Tub of a robot vacuum's dust box. Datum in mm: the middle of its front face, with y counted rearward from that face's upper edge and z up from the underside.

- It drops from above into a recess 151.8 wide and 86.6 deep at the foot, whose walls lean away by 1 degree. The recess is open at the front; the middle of its rear wall has a finger notch, 43 wide and 12 deep, from z 17 up, which also gives the rear clasp its room.
- Dirt enters the front through a port 70 x 15 with round ends, centred at z 12.5. A sponge ring round the port pushes back with 12 N.
- A filter tray with a sponge seal lies on the rim at z 35. Its basket, 106 x 56, centred at y 52.5, hangs 11.4 below the rim.
- The lid has three clasps outside the tub: 36 wide at the rear middle, 14 wide at the front at x ±57. Their windows, 30 and 8 wide, catch at z 25.
- Two hooks with 0.8 barbs, 6.4 wide, stand before the front at x ±50 and catch at z 12.
- At least 300 ml of room with the tray in place; the user should see how full it is; washable.
- 60,000 a year.

To show the dust, the tub is moulded in clear ABS. Walls of 1.8 mm leave 147.6 x 82.7 mm inside. Over 33 mm of depth that is about 400 ml; the filter's basket takes 67 ml, so some 330 ml remain.

The sponge ring would push the tub away from the port. Two slim ribs on the rear wall prevent that. They follow the recess's 1 degree lean and end 0.1 mm from it over their whole height, so the tub still drops in easily.

For the lid, three barbs stand 1 mm proud with flat undersides and sloping tops: the clasps ride over them and then hold. For the two hooks the front wall has grooves about 0.9 mm deep. They do not go through, so no dust leaks there.

Inside corners are rounded by 0.8 mm for rinsing. The tub draws from its open top; one slide forms the port, grooves and front barbs, another the rear barb.

The part in CadQuery (millimetres):

```python
"""Dust bin's tub. The origin lies on the robot's upright axis at floor level, and y counts forward; the brief's datum is at y = -37.5, z = 18."""

import math
import cadquery as cq

SKIRT_Z = 16  # lower edge of the robot's side wall
THIN = 2
SKIN_DRAFT, DRAFT = 1, 0.6
TANK_Z = SKIRT_Z + THIN
BIN_HALF, BIN_FRONT, BIN_REAR, BIN_TOP = 75.6, -37.5, -123.8, 53
INLET_W, INLET_H, INLET_Z = 70, 15, 30.5
BIN_WALL = 1.8
BIN_ROOT_R = 0.8  # inside corners of bin, tray and lid
CLASP_CATCH_Z = 43
CLASP_BARB = 1
CLASPS = [(0, 36, BIN_REAR, -1), (57, 14, BIN_FRONT, 1), (-57, 14, BIN_FRONT, 1)]  # x, width, the wall's y and the way it faces
DETENT_X, DETENT_Z, DETENT_BARB = (47, 53), 30, 0.8


def bin_outline(grow=0):
    return (
        cq.Sketch()
        .rect(2 * (BIN_HALF + grow), BIN_FRONT - BIN_REAR + 2 * grow)
        .reset()
        .vertices(">Y")
        .fillet(max(3 + grow, 0.5))
        .reset()
        .vertices("<Y")
        .fillet(10 + grow)
        .reset()
    )


def bin_block(grow, bottom):
    """The outline at the bin's top, extruded down to bottom and narrowing by the draft."""
    return (
        cq.Workplane("XY", origin=(0, (BIN_FRONT + BIN_REAR) / 2, BIN_TOP))
        .placeSketch(bin_outline(grow))
        .extrude(bottom - BIN_TOP, taper=DRAFT)
    )


DETENT_Y = BIN_FRONT - (BIN_TOP - DETENT_Z) * math.tan(math.radians(DRAFT)) + 0.03


def off_wall(wall, way, points):
    """Points in y and z, from (distance, z) points off a wall of the bin."""
    return [(wall + way * out, z) for out, z in points]


rib = 0.2 + (BIN_TOP - TANK_Z) * math.tan(math.radians(SKIN_DRAFT))
barb = [(-1, CLASP_CATCH_Z), (CLASP_BARB, CLASP_CATCH_Z), (CLASP_BARB, CLASP_CATCH_Z + 0.6), (-0.3, CLASP_CATCH_Z + 3.8), (-1, CLASP_CATCH_Z + 3.8)]

# By these ribs the recess's rear wall holds it against the sponge ring
ribs = (
    cq.Workplane("XY", origin=(0, BIN_REAR + (1.6 - rib) / 2, BIN_TOP))
    .pushPoints([(-41.2, 0), (41.2, 0)])
    .rect(2.4, 1.6 + rib)
    .extrude(TANK_Z - BIN_TOP, taper=SKIN_DRAFT)
)
room = bin_block(-BIN_WALL, TANK_Z + BIN_WALL).faces("<Z").edges().fillet(BIN_ROOT_R)
inlet = (
    cq.Workplane("XZ", origin=(0, BIN_FRONT + 1, INLET_Z))
    .slot2D(INLET_W, INLET_H)
    .extrude(5)
)
tub = bin_block(0, TANK_Z).union(ribs).cut(room).cut(inlet)

# Barbs for the lid's clasps, and grooves for the two hooks before the front
for x, width, wall, way in CLASPS:
    tub = tub.union(
        cq.Workplane("YZ", origin=(x - width / 2 + 3.5, 0, 0))
        .polyline(off_wall(wall, way, barb))
        .close()
        .extrude(width - 7)
    )
detent_mid = sum(DETENT_X) / 2
grooves = (
    cq.Workplane("XZ", origin=(0, BIN_FRONT, DETENT_Z + 1.7))
    .pushPoints([(-detent_mid, 0), (detent_mid, 0)])
    .rect(DETENT_X[1] - DETENT_X[0] + 1.6, 3.4)
    .extrude(BIN_FRONT - DETENT_Y + DETENT_BARB + 0.1)
)
tub = tub.cut(grooves)

result = tub
```
